Design the piece that joins a driven wheel to its hydraulic motor on a slow, heavy carrier; eight are needed a year. The motor's shaft is 32 mm in diameter for 59 from a shoulder, with a key 10 wide and 49 long that stands 3 proud, and 30 of M20 thread beyond for a washer and nut; from that shoulder, the wheel disc's inner face lies 50 outboard, and the disc is 10 thick with an 80.3 centre hole and five 13.5 holes on a 120 circle. Peak torque is 850 N m, the wheel carries up to 10 kN with its middle 36.5 from the shoulder, and the rim leaves a room of 210 in diameter.

Torque comes in at a small key and leaves at a wide bolt circle, so the piece is a sleeve with a flange. I turn it from C45. The key sets the material: 850 N m at about 17 mm is 50 kN, on 49 x 3.8 mm of flank, or 267 MPa.

The flange is 150 across and 15 thick, tapped for five M12, so the wheel comes off from outside without loose nuts. A pilot of 80 centres the disc. It is 10 long, level with the disc's outer face, and the shaft's nut clamps on its end through a washer. A plain one, 37 across and 3 thick, won't do: the nut, 30 across flats, lies over the 32 bore, so that washer would rest on a rim only 2 wide and dish before the nut is tight. So I fit a hardened washer 50 across and 5 thick, which rests on a rim 8.5 wide. With a lock nut 24 high it would fill the 29 of thread beyond the hub, and the thread's chamfered end would stop inside the nut's locking ring; so I take the low lock nut, DIN 985, which is 20 high and lets 4 of thread stand out. Behind the flange the sleeve shrinks to 65, which still leaves 16.5 mm of wall round the shaft, less 3.3 at the keyway. The keyway is broached right through.

The part in build123d (millimetres):

```python
"""Drive hub."""

import math
from functools import cache
from build123d import *

EDGE = 0.5
DISC_X, DISC, HUB_FLANGE, HUB_FLANGE_D, HUB_PILOT = 445, 10, 15, 150, 80
WHEEL_SHAFT = 32
DRIVE_HUB_X = 395
HIGH = (Align.CENTER, Align.CENTER, Align.MAX)
FLIP = Rot(180, 0, 0)


def level(z):
    return Pos(0, 0, z)


def polar(r, angle):
    return r * math.cos(math.radians(angle)), r * math.sin(math.radians(angle))


def ring(d, count, start=0):
    return [polar(d / 2, start + 360 * k / count) for k in range(count)]


def spots(place, points, flip=False):
    """Places at the points of a plane, facing its way or, flipped, the other."""
    return [place * Pos(*p) * (FLIP if flip else Pos()) for p in points]


def outline(*corners):
    """A face through corners (x, y) or (x, y, radius)."""
    with BuildSketch() as sketch:
        Polygon(*[c[:2] for c in corners], align=None)
        for x, y, radius in (c for c in corners if len(c) > 2):
            fillet(sketch.vertices().sort_by_distance((x, y, 0))[0], radius)
    return sketch.sketch


def oblong(xs, ys, radius=0):
    return outline(*[(x, y, radius)[:3 if radius else 2] for x, y in ((xs[0], ys[0]), (xs[1], ys[0]), (xs[1], ys[1]), (xs[0], ys[1]))])


def stepped(start, outside, inside=(), edge=EDGE):
    """The half section of a round piece from z = start: steps (diameter, up to z), outside and inside, with its outer corners chamfered."""
    def stairs(steps):
        starts = [start, *[z for _, z in steps]]
        return [p for (d, z), z0 in zip(steps, starts) for p in ((d / 2, z0), (d / 2, z))]
    points = [Vector(*p) for p in stairs(outside) + stairs(inside or [(0, outside[-1][1])])[::-1]]
    corners = []
    for a, b, c in zip([points[-1], *points], points, [*points[1:], points[0]]):
        broken = edge and b.X > 0 and (b - a).cross(c - b).Z > 0 and min((b - a).length, (c - b).length) > 2 * edge
        corners += [b + (a - b).normalized() * edge, b + (c - b).normalized() * edge] if broken else [b]
    return Plane.XZ * outline(*[(p.X, p.Y) for p in corners])


def raise_(face, z0, z1, place=Pos(), mode=Mode.ADD):
    """Extrudes a face from z0 to z1 of the place."""
    extrude(place * level(z0) * face, z1 - z0, dir=Plane(place).z_dir, mode=mode)


def drill(place, points, d, depth, flip=False):
    """Holes into the plane at place; flipped, they go the way that it faces."""
    with Locations(*spots(place, points, flip)):
        Cylinder(d / 2, depth, align=HIGH, mode=Mode.SUBTRACT)


def block(xs, ys, zs, radius=0, mode=Mode.ADD):
    raise_(oblong(xs, ys, radius), *zs, mode=mode)


def both(half):
    return -half, half


WHEEL_BOLTS = ring(120, 5, 90)


@cache
def make_drive_hub():
    """The shaft's nut, DIN 985 M20, clamps on the pilot's end through a hardened washer 50 x 5."""
    flange, end = DISC_X - DRIVE_HUB_X, DISC_X + DISC - DRIVE_HUB_X
    with BuildPart() as part:
        revolve(stepped(0, [(65, flange - HUB_FLANGE), (HUB_FLANGE_D, flange), (HUB_PILOT, end)], [(WHEEL_SHAFT, end)]))
        block((0, WHEEL_SHAFT / 2 + 3.3), both(5), (0, end), mode=Mode.SUBTRACT)  # DIN 6885 keyway, 10 wide
        drill(level(flange), WHEEL_BOLTS, 12, HUB_FLANGE)
    return part.part


result = make_drive_hub()
```
